One hose brings air to the back of a glove and five take it on to the digits. Design the branch piece between them.

Origin at its centre, x toward the fingers, y across the hand, in mm. Four hoses leave forward at y ±8.5 and ±25.5. The supply arrives from the rear at y 25.5 and the thumb's hose leaves to the rear at y -25.5. All are silicone, 6.5 outside and 4 bore. The box round it leaves 5.4 above the axis and 65.8 along y between its screw columns.

A cap closes each end. It has a 9 flange, 1.2 thick, and a spigot 2.2 long: 5.9 across, with a 6.3 band over the last 1.2 under the flange.

Air swings between -0.6 and 1.1 bar, with 1.3 bar at worst. It must never leak, since nobody can reach it at home. 20,000 a year.

Six hoses in one plane suit a straight rail with barbs on two sides. It is 9 mm across and 62.6 mm long, so with both caps on it takes 65 of the 65.8 mm.

The six barbs are 7 mm long with a 5 mm crest, which stretches the hose's 4 mm bore. Each has a 2.4 mm passage into the rail.

The rail's bore is 6 mm at the ends and narrows to 5.2 mm in the middle, so two core pins can draw out from the ends. That leaves both ends open for the caps. The 5.9 mm spigot finds the bore, and the 6.3 mm band melts into it under ultrasound. A small chamfer at each mouth holds the flash, so the flange seats fully.

PP is used for rail and caps alike, because a weld needs the same plastic on both sides. At 1.3 bar the 1.5 mm wall carries only 0.13 x 3 / 1.5 = 0.26 MPa.

The part in CadQuery (millimetres):

```python
"""Distributor."""

import cadquery as cq

BARB_D, BARB_CREST, BARB_L, AIR_D = 4.2, 5, 7, 2.4
FLASH_TRAP = 0.4
PORT_PITCH = 17
RAIL_D = 9
RAIL_BORE = 6
RAIL_HALF = 31.3
PORT_YS = [(k - 1.5) * PORT_PITCH for k in range(4)]


def spun(points, plane="XY"):
    """A solid of revolution from (along, radius) points."""
    return cq.Workplane(plane).polyline(points).close().revolve(360, (0, 0, 0), (1, 0, 0))


def barb(start, plane, root=2):
    """A hose barb that stands on a face at start and is sunk into it by root."""
    end = start + BARB_L
    return spun([(start - root, 0), (start - root, BARB_D / 2), (end - 3, BARB_D / 2), (end - 3, BARB_CREST / 2),
                 (end, BARB_D / 2 - 0.2), (end, 0)], plane)


RAIL_PORTS = [cq.Plane(origin=(0, y, 0), xDir=(x, 0, 0), normal=(0, 0, 1))
              for x, ys in ((1, PORT_YS), (-1, PORT_YS[::3])) for y in ys]


def rail_bore(end, side):
    """One half of the rail's passage, from the middle out."""
    r = RAIL_BORE / 2
    return spun([(0, 0), (0, r - 0.4), (RAIL_HALF - 3, r), (RAIL_HALF - FLASH_TRAP / 2, r), (RAIL_HALF, r + FLASH_TRAP),
                 (end, r + FLASH_TRAP), (end, 0)],
                cq.Plane(origin=(0, 0, 0), xDir=(0, side, 0), normal=(0, 0, 1)))


part = cq.Workplane("XZ").circle(RAIL_D / 2).extrude(RAIL_HALF, both=True)
for port in RAIL_PORTS:
    part = part.union(barb(RAIL_D / 2, port))

for side in (-1, 1):
    part = part.cut(rail_bore(RAIL_HALF + 1, side))
for port in RAIL_PORTS:
    end = RAIL_D / 2 + BARB_L
    part = part.cut(spun([(0.5, 0), (0.5, AIR_D / 2), (end, AIR_D / 2), (end, 0)], port))

result = part
```
